The generator engine's cylinder head is die-cast aluminium, too soft for valves to hammer on. Each of its two valves needs a seat ring that stays put for the engine's life.

Datum is the roof of the combustion chamber. The head offers a bore of 24.00 mm, 6 mm deep, and behind it a port of 19.2 mm. The two bores are 28 mm apart, so only 4 mm of aluminium stands between them. The valve's head is 22.5 mm across, with a 45° face that should close level with the chamber's roof.

Shut, the valve is pressed on by its spring with 78 N and by gas at an estimated 39 bar: 3.9 × 398 mm² = 1,550 N.

The head may reach 220 °C in service, and it can be heated for assembly. The aluminium grows by about 22 millionths per degree. One ring also faces the exhaust gas. We need 60,000 a year.

What could go wrong is the ring dropping out of a hot head. Steel grows by about 12 millionths per degree, 10 less than the head, so at 220 °C the bore outgrows a steel ring by 24 × 0.00001 × 200 = 0.05. I make the ring 24.09, so 0.04 of the press fit is left when hot. The head is heated to take it, and a taper of 0.3 over the last 0.8 starts the ring straight.

The throat is 19.5, within 0.15 a side of the port, so hardly any edge disturbs the gas. That leaves a wall of 2.3.

The 45° cone runs from 22.5 at the chamber's roof to 19.5, 1.5 deeper, and matches the valve's face. Seen along the valve, it offers 99 mm², so gas and spring press on it with 1,630 / 99 = 16 MPa.

A plain ring suits pressing and sintering: at 60,000 a year, powder wastes almost nothing, while turning would cut out the middle. Only the outside and the cone are ground, since these two surfaces have to fit and seal.

The part in build123d (millimetres):

```python
"""Valve seat."""

import math
from build123d import *

X, Y, Z = "X", "Y", "Z"
SEAT_PRESS = 0.09
LEAD_IN, LEAD_IN_L = 0.3, 0.8  # the taper that starts a close fit
VALVE_D = 22.5
SEAT_D = 24
SEAT_H = 6
THROAT_D = 19.5


def corners(outline):
    """Each corner with its radius and the ways in and out."""
    points = [Vector(*p[:2]) for p in outline]
    for k, p in enumerate(points):
        yield p, (*outline[k], 0)[2], (p - points[k - 1]).normalized(), (points[(k + 1) % len(points)] - p).normalized()


def closed(runs):
    """The face inside single points and three-point arcs, joined by lines."""
    edges = []
    for run, following in zip(runs, [*runs[1:], runs[0]]):
        if len(run) == 3:
            edges.append(Edge.make_three_point_arc(*run))
        if (Vector(run[-1]) - Vector(following[0])).length > 1e-6:
            edges.append(Edge.make_line(run[-1], following[0]))
    return Face(Wire(edges))


def sketch(outline):
    if isinstance(outline, (Face, Sketch)):
        return outline.face()
    runs = []
    for p, r, way_in, way_out in corners(outline):
        half = math.radians(way_in.get_angle(way_out)) / 2
        reach = r * math.tan(half)
        runs.append((p - way_in * reach, p + (way_out - way_in).normalized() * (r / math.cos(half) - r), p + way_out * reach) if r else (p,))
    return closed(runs)


def plane(axis, h):
    return {X: Plane.YZ.offset(h), Y: Plane.XZ.offset(-h), Z: Plane.XY.offset(h)}[axis]


def turn(axis, profile, at=(0, 0), mode=Mode.ADD):
    """Revolves a profile of (radius, place along the axis)."""
    body = revolve(Plane.XZ * sketch(profile), Axis.Z, mode=Mode.PRIVATE)
    add(Plane(plane(axis, 0).from_local_coords(tuple(at)), z_dir=Vector(**{axis: 1})) * body.solid(), mode=mode)


def led_in(d, a, b, way=-1):
    """The profile of a shaft from a to b, with a lead-in at b; with way 1, that of a bore."""
    return [(d / 2, a), (d / 2, b - math.copysign(LEAD_IN_L, b - a)), (d / 2 + way * LEAD_IN, b)]


SEAT_OUTSIDE = led_in(SEAT_D + SEAT_PRESS, 0, SEAT_H)

throat = THROAT_D / 2
with BuildPart() as part:
    turn(Z, [(VALVE_D / 2, 0), *SEAT_OUTSIDE, (throat, SEAT_H), (throat, VALVE_D / 2 - throat)])

result = part.part
```
